A drag chain brings cables to the moving head unit of a robot. This bracket carries the chain's moving end behind that unit. Datum: the level on which the chain's end rests, and the unit's rear wall.

- Rear wall: sheet, 100 mm wide, with M3 nuts 14 and 38 mm below the datum level, ±30 mm from the middle.
- Chain end: 38 mm wide, from 2 to 40 mm behind the wall. Two M3 screws go in from above, 13 and 29 mm behind the wall, 26 mm left of the middle as seen from the robot's front.
- The wall has a cable opening with a rubber rim that begins right at the datum level. Keep it free.
- The chain's lower run passes beneath, its top 68 mm below the datum.
- Load: 10 N in any direction, reversing all day.
- 300 a year, in view from behind.

With 10 N to carry, a folded sheet does: 1.5 mm steel, laser cut, three folds, powder coated. A back wall lies flat on the unit, and its top folds rearward into a shelf. No part of it rises above the chain's seat, so the cable opening stays free.

The shelf is 41 mm deep, just enough to go under the whole chain end. With the load in its middle the bend sees 10 × 21 = 210 N mm on 94 mm of width, about 6 MPa.

The back wall reaches 48 mm down, which takes both rows of screws and still passes 20 mm above the chain's lower run. Its two sides are folded rearward by 26 mm and stiffen it. They end 1.5 mm under the shelf, so the folds don't meet in a corner and nothing needs welding.

The chain's screws go into press-in M3 nuts in the shelf, because 1.5 mm of sheet holds too little thread for a load that reverses.

The part in build123d (millimetres):

```python
"""Chain bracket.

x points up, y to the left as seen from the robot's front, and z to the front.
The chain's end rests at x = 176, the unit's rear wall lies at z = -116, and its middle at y = 0.
"""

from build123d import *

PX = (1, 0, 0)
PY = (0, 1, 0)
NY = (0, -1, 0)
PZ = (0, 0, 1)


def both(value):
    return (-value, value)


def grid(xs, ys, zs):
    """All points with one of the given values in each coordinate."""
    xs, ys, zs = (v if isinstance(v, tuple) else (v,) for v in (xs, ys, zs))
    return [(x, y, z) for x in xs for y in ys for z in zs]


CLEAR = {3: 3.4, 4: 4.5, 5: 5.5, 6: 6.6, 8: 9}
CLINCH_HOLE = {3: 4.2, 4: 5.4}  # for self-clinching nuts and standoffs
SHEET = 1.5  # thickness of the sheet; its inside bend radius too
HEAD_X = -124
BEAM_Z = 444
Z_SEAT_Y, Z_ORIGIN = 354, 410
Z_AXIS = Plane((HEAD_X, Z_SEAT_Y, Z_ORIGIN), x_dir=PZ, z_dir=NY).location
BEAM_HALF = 49
CHAIN_TRAY_T = 3
CHAIN_R = 45
CHAIN_H = 22
CHAIN_Y = 491
CHAIN_MOVING_X = -158
CHAIN_Z = BEAM_Z + BEAM_HALF + CHAIN_TRAY_T + CHAIN_H / 2 + CHAIN_R
CHAIN_SCREW = (8, 8)
Z_HALF = 50
Z_BOX_REAR = -116
Z_BOX_FOOT = 125
SHELF_X = CHAIN_Z + CHAIN_R - CHAIN_H / 2 - Z_ORIGIN
SHELF_D, SHELF_SIDE, SHELF_SCREWS = 41, 26, ((138, 162), both(30))
CUT = Mode.SUBTRACT
BELOW = (Align.CENTER, Align.CENTER, Align.MAX)


def at(points, out):
    """A place at each point, with z pointing out of the face."""
    return [Plane(point, z_dir=out).location for point in points]


def placed(place, points):
    return [tuple((place * Pos(*point)).position) for point in points]


def drill(points, out, d, depth):
    with Locations(*at(points, out)):
        Cylinder(d / 2, depth, align=BELOW, mode=CUT)


def fold(axis, corners, span, t=SHEET, radius=SHEET):
    """Folded sheet, bent about an axis. The corners follow one face, and the metal lies to their left."""
    points = [Vector(*corner) for corner in corners]
    lefts = [Vector(a.Y - b.Y, b.X - a.X).normalized() for a, b in zip(points, points[1:])]
    others = [point + (a + b) * (t / (1 + a.dot(b))) for point, a, b in zip(points, lefts[:1] + lefts, lefts + lefts[-1:])]
    with BuildSketch() as section:
        Polygon(*others[::-1], *points, align=None)
        for point, other, a, b in zip(points[1:], others[1:], lefts, lefts[1:]):
            outside, inside = (point, other) if a.cross(b).Z > 0 else (other, point)
            fillet(section.vertices().sort_by_distance(inside)[0], radius)
            fillet(section.vertices().sort_by_distance(outside)[0], radius + t)
    plane, way = {"X": (Plane.YZ, PX), "Y": (Plane.XZ, PY), "Z": (Plane.XY, PZ)}[axis]
    extrude(Pos(Vector(way) * min(span)) * (plane * section.sketch), amount=max(span) - min(span), dir=way)


BEND = 2 * SHEET  # outside radius of a fold


def chain_screws(end, z):
    return grid(end + CHAIN_SCREW[0], (CHAIN_Y - CHAIN_SCREW[1], CHAIN_Y + CHAIN_SCREW[1]), z)


foot, side_end = Z_BOX_FOOT + BEND, Z_BOX_REAR - SHELF_SIDE
with BuildPart() as bracket:
    fold("X", [(Z_HALF, side_end), (Z_HALF, Z_BOX_REAR), (-Z_HALF, Z_BOX_REAR), (-Z_HALF, side_end)], (foot, SHELF_X - BEND))
    fold("Y", [(SHELF_X, Z_BOX_REAR - SHELF_D), (SHELF_X, Z_BOX_REAR), (foot, Z_BOX_REAR)], both(Z_HALF - BEND))
    drill(grid(*SHELF_SCREWS, Z_BOX_REAR), PZ, CLEAR[3], SHEET)
    drill(placed(Z_AXIS.inverse(), chain_screws(CHAIN_MOVING_X, SHELF_X + Z_ORIGIN)), PX, CLINCH_HOLE[3], SHEET)

result = bracket.part
```
